Three M5 studs hang from a steel deck and carry a sprung plate that is pulled down by hand. Each stud needs a part round it that guides the plate and ends its travel. Heights are measured down from the deck's underside.

- The stud's thread reaches 38.1 mm down. A lock nut 6.2 mm high, with an 11.8 mm flange, is tightened on it to 3 N m and must seat solidly.
- The plate is 1.9 mm thick with an 8 mm hole. It rests against the deck, must stay free to slide and tilt, and stops after 10 mm.
- A spring of 12 mm outside and 9.8 mm inside diameter sits between plate and nut. It must be 28 mm long when the plate is at rest.
- Up to 150 °C, with damp fumes.
- 3,000 a year.

One shouldered sleeve can do all of it: carry the nut's clamp load to the deck, guide plate and spring, and stop the plate. Nothing is then left to adjust.

The neck is 11.9 mm long, the plate's 1.9 mm plus 10 mm of travel. The whole sleeve is 29.9 mm, the plate plus the spring's 28 mm, and 2 mm of thread still shows past the nut. The neck is 7 mm in diameter, loose in the 8 mm hole; the 9.2 mm body catches the plate and fits inside the spring.

The bore is 5.3 mm. At 3 N m the stud pulls about 3 / (0.2 x 0.005) = 3000 N, and over the neck's 16.4 mm² that is 183 MPa.

It is turned from free-cutting steel. Neck, shoulder and bore come from one chucking and the nut's seat from a second. Zinc plating resists the fumes.

The part in FreeCAD (millimetres):

```python
"""Spacer. Origin: the face that the lock nut seats on."""

import FreeCAD as App
import Part
from FreeCAD import Vector

DECK_T = 1.9  # 14 gauge
BRACKET_T = DECK_T
BRACKET_TRAVEL = 10  # the sprung plate's travel, from the deck down to the shoulder
SPRING_L = 28
SPACER_D, SPACER_CHAMFER = 9.2, 0.3  # a shoulder sleeve: it guides the spring, and its shoulder ends the travel
SPACER_BORE = 5.3  # plain, close clearance for M5
NECK_D = 7  # passes through the sprung plate; the lock nut clamps it against the deck, at 3 N m
NECK_L = BRACKET_T + BRACKET_TRAVEL
SPACER_L = BRACKET_T + SPRING_L

sleeve = Part.makeCylinder(SPACER_D / 2, SPACER_L - NECK_L)
sleeve = sleeve.makeChamfer(SPACER_CHAMFER, [e for e in sleeve.Edges if e.BoundBox.ZMax < 0.01])
neck = Part.makeCylinder(NECK_D / 2, NECK_L, Vector(0, 0, SPACER_L - NECK_L))
bore = Part.makeCylinder(SPACER_BORE / 2, SPACER_L + 2, Vector(0, 0, -1))
spacer = sleeve.fuse(neck).cut(bore)

result = spacer
Part.show(result)
```
